The barrel of an air cylinder joins two end covers and guides the piston between them.

- Piston: made for a 40 mm bore, running on a rubber seal and a plastic ring at up to 500 mm/s.
- Covers: their shoulders face each other 339 mm apart. From each shoulder a 40.05 mm plug reaches 8.5 mm inward. Next to the shoulder the plug has a groove 3 mm wide with a 38.2 mm floor, whose inner flank slopes outward over 1.1 mm. A second groove, 1.1 mm wide and 0.3 mm deep, starts 5 mm from the shoulder and carries a bead of elastic sealant.
- The joint is never opened again.
- Pressure up to 1.0 MPa, proof 1.6 MPa.
- A sensor strapped outside must be able to detect a magnet in the piston.
- Damp shop air, -10 to 60 °C.
- Low weight counts. 1000 a year.

Sensing through the wall rules out ordinary steel, and damp air calls for a metal that does not rust. Stainless 304 meets both needs and can be formed cold.

A wall of 0.8 mm is enough: at proof pressure the hoop stress is 1.6 x 40 / (2 x 0.8) = 40 MPa. The end force of 2011 N adds only 20 MPa along the tube.

The thin wall also makes the joint. The tube is 339 mm long and butts against both shoulders. Once the covers are in, each end is rolled down to 38.2 mm inside, following the groove's floor and sloping flank. That needs no threads, tie rods or screws. The plug's press fit in the tube and its bead of sealant keep the air in.

The tube is sawn from 42.4 x 1.5 mm pipe, ground to 41.6 mm outside and honed to 40 mm inside. Honing removes 0.3 mm a side and gives the seal a smooth track.

The model, in CadQuery:

```python
"""Cylinder tube 40x300. Both ends are rolled down into the covers' grooves"""

import cadquery as cq

TUBE_WALL = 0.8
CRIMP_W, CRIMP_DEPTH, CRIMP_RAMP = 3, 0.9, 1.1  # the covers' ends inside the tube

bore = 40
cylinder_l = 73
cover_l = 17
stroke = 300
tube_l = cylinder_l + stroke - 2 * cover_l


def section(points):
    """Half of a round piece, from (diameter, z) corners, to be revolved about Z."""
    return cq.Workplane("XZ").polyline([(d / 2, z) for d, z in points]).close()


def crimp(bore):
    """The inside of the tube's rolled end, from that end; the cover's groove has the same floor and flank"""
    rolled = bore - 2 * CRIMP_DEPTH
    return [(rolled, 0), (rolled, CRIMP_W - CRIMP_RAMP), (bore, CRIMP_W)]


end = crimp(bore)
inside = end + [(d, tube_l - z) for d, z in reversed(end)]
outside = [(d + 2 * TUBE_WALL, z) for d, z in reversed(inside)]

result = section(inside + outside).revolve(360, (0, 0, 0), (0, 1, 0))
```
